On the ground, a satellite stands on a ring that copies the launcher's half of a 937 mm clamp-band joint. Measured from the separation plane, the lip below it is 945 mm across, 5.7 mm thick at the rim, with a 15 degree flank underneath. The satellite's ring has an 876 mm bore for centring. The band bears on the flank from 465 mm radius out to the rim, and is drawn to 25 kN. Two switch plungers press on a face 4 mm above the plane, at 412 mm radius and at 0 and 180 degrees. Below, 16 mm under the plane, lies a steel plate with a 780 mm opening. It has twelve M10 threads on a 420 mm radius, the first at 15 degrees. One ring is made a year, on a machine table 1,220 mm wide.

The clamp band fixes the lip, so the freedom lies in the body, the fastening and the blank. For one ring a year a forging would cost more than the metal it saves. I mill it from 6061-T6 plate, which fits the table.

The pilot is 875.7 mm across, which leaves 0.15 mm all round in the satellite's bore. It rises 4 mm and carries the plungers' face. Its edge has a 1 mm chamfer to lead the satellite on.

A 25 kN band presses the lips together with 3.14 x 25 / tan 15 = 290 kN, about 99 N for each millimetre of rim. At the lip's root, 9.6 mm thick and 10.75 mm from the middle of the contact, that bends with at most 69 MPa. A 6 mm fillet eases the corner.

Twelve 11 mm holes take M10 screws from above. Their heads stay inside the satellite's bore and clear of both plungers. The ring opens to 790 mm inside.

The model, in FreeCAD:

```python
"""Adapter ring. The launcher's half of the interface; z = 0 is the separation plane."""

import math
import FreeCAD as App
import Part
from FreeCAD import Vector

sin, cos, tan = (lambda a, f=f: f(math.radians(a)) for f in (math.sin, math.cos, math.tan))


def circle_of(radius, count, start=0):
    return [(radius * cos(start + 360 * k / count), radius * sin(start + 360 * k / count)) for k in range(count)]


THREAD = {3: (0.5, 3.4, 5.5, 2.5), 4: (0.7, 4.5, 7, 3), 5: (0.8, 5.5, 8.5, 4), 6: (1, 6.6, 10, 5), 8: (1.25, 9, 13, 6), 10: (1.5, 11, 16, 8), 12: (1.75, 13.5, 18, 10), 16: (2, 17.5, 24, 14), 20: (2.5, 22, 30, 17)}
LIP_R, LIP_T, LIP_SLOPE, NECK_R, NECK_FILLET, PILOT_R, PILOT_H, PILOT_PLAY = 472.5, 5.7, 15, 458, 6, 438, 4, 0.15
LAUNCH_T, LAUNCH_IN, LAUNCH_BOLT_R, LAUNCH_BOLTS = 20, 790, 420, 12


def clear(thread):
    return THREAD[thread][1]


def turned(*points):
    """A round piece about z, from its half section (radius, z)."""
    corners = [Vector(r, 0, z) for r, z in points]
    face = Part.Face(Part.makePolygon(corners + corners[:1]))
    return face.revolve(Vector(0, 0, 0), Vector(0, 0, 1), 360)


def bore(part, diameter, depth, places):
    """Flat-bottomed holes, down from each place."""
    return part.cut([Part.makeCylinder(diameter / 2, depth, place, Vector(0, 0, -1)) for place in places])


def on(z, points):
    return [Vector(x, y, z) for x, y in points]


LAUNCH_HOLES = circle_of(LAUNCH_BOLT_R, LAUNCH_BOLTS, 15)


def flank(radius):
    """How far a lip's flank is from the separation plane."""
    return LIP_T + (LIP_R - radius) * tan(LIP_SLOPE)


low, pilot = PILOT_H - LAUNCH_T, PILOT_R - PILOT_PLAY
ring = turned((LAUNCH_IN / 2, low), (NECK_R, low), (NECK_R, -flank(NECK_R)), (LIP_R, -LIP_T), (LIP_R, 0), (pilot, 0), (pilot, PILOT_H - 1), (pilot - 1, PILOT_H), (LAUNCH_IN / 2, PILOT_H))
neck = [e for e in ring.Edges if isinstance(e.Curve, Part.Circle)
        and abs(e.Curve.Radius - NECK_R) < 0.01 and abs(e.Curve.Center.z + flank(NECK_R)) < 0.01]
ring = ring.makeFillet(NECK_FILLET, neck)
ring = bore(ring, clear(10), LAUNCH_T, on(PILOT_H, LAUNCH_HOLES))

result = ring
Part.show(result)
```
